Three screws hold the two aluminium halves of an air actuator together; at 5,000 actuators that makes 15,000 a year. Take the seat under the head as zero. The screw passes through a 4.2 mm hole, its edge broken by 0.1, and reaches the second half at 11 mm. There an M4 × 0.7 thread runs on for 13.5 mm to the far face. The customer's own screws enter the same threads from that face and need 6 mm. The seat lies in a recess 4.5 mm deep and 8 wide, and the housing's round rim is only 3 mm from the screw's axis; nothing may stand outside rim or recess. At proof pressure the halves are pushed apart with 742 N in all. The joint must open with a hand key from the head end.

The rim decides the head. A standard M4 cap head is 7 mm across and would stand 0.5 mm outside, so this one is 5.5 mm across and stays 0.25 mm within. It is 4 mm high and takes a 2.5 mm hexagon key, 2.2 deep.

The small head also limits the tightening. At 1.1 N m the screw pulls about 1.1 / (0.2 × 0.004) = 1,375 N, which presses 160 MPa on the 8.6 mm² ring of aluminium under it. That is still more than five times its 247 N share of the proof load.

A length of 17 mm puts 6 mm into the thread and leaves 7.5 for the customer. The last 10 mm are threaded.

At this quantity I have it cold headed from 42CrMo4, thread rolled, hardened to class 10.9 and nickel plated. A 0.2 mm radius under the head eases the stress there and clears the hole's broken edge.

The model, in OpenSCAD:

```openscad
// Body screw.

$fn = 96;

thread_d = 4;
head_d = 5.5;
head_h = 4;
head_round = 0.6;
screw_l = 17;
screw_point = 0.5;
neck_round = 0.2;
socket_af = 2.55;  // for an ISO 2936 key of 2.5
socket_depth = 2.2;
eps = 0.01;

// Points of an arc about c, from angle a0 to a1
function arc(c, r, a0, a1, n = 24) =
    [for (i = [0:n]) let (a = a0 + (a1 - a0) * i / n) c + r * [cos(a), sin(a)]];

module body() {
    rotate_extrude()
        polygon(concat(
            [
                [0, -screw_l],
                [thread_d / 2 - screw_point, -screw_l],
                [thread_d / 2, -screw_l + screw_point]
            ],
            arc([thread_d / 2 + neck_round, -neck_round], neck_round, 180, 90),
            [[head_d / 2, 0]],
            arc([head_d / 2 - head_round, head_h - head_round], head_round, 0, 90),
            [[0, head_h]]
        ));
}

module socket() {
    translate([0, 0, head_h - socket_depth])
        cylinder(r = socket_af / 2 / cos(30), h = socket_depth + eps, $fn = 6);
}

difference() {
    body();
    socket();
}
```
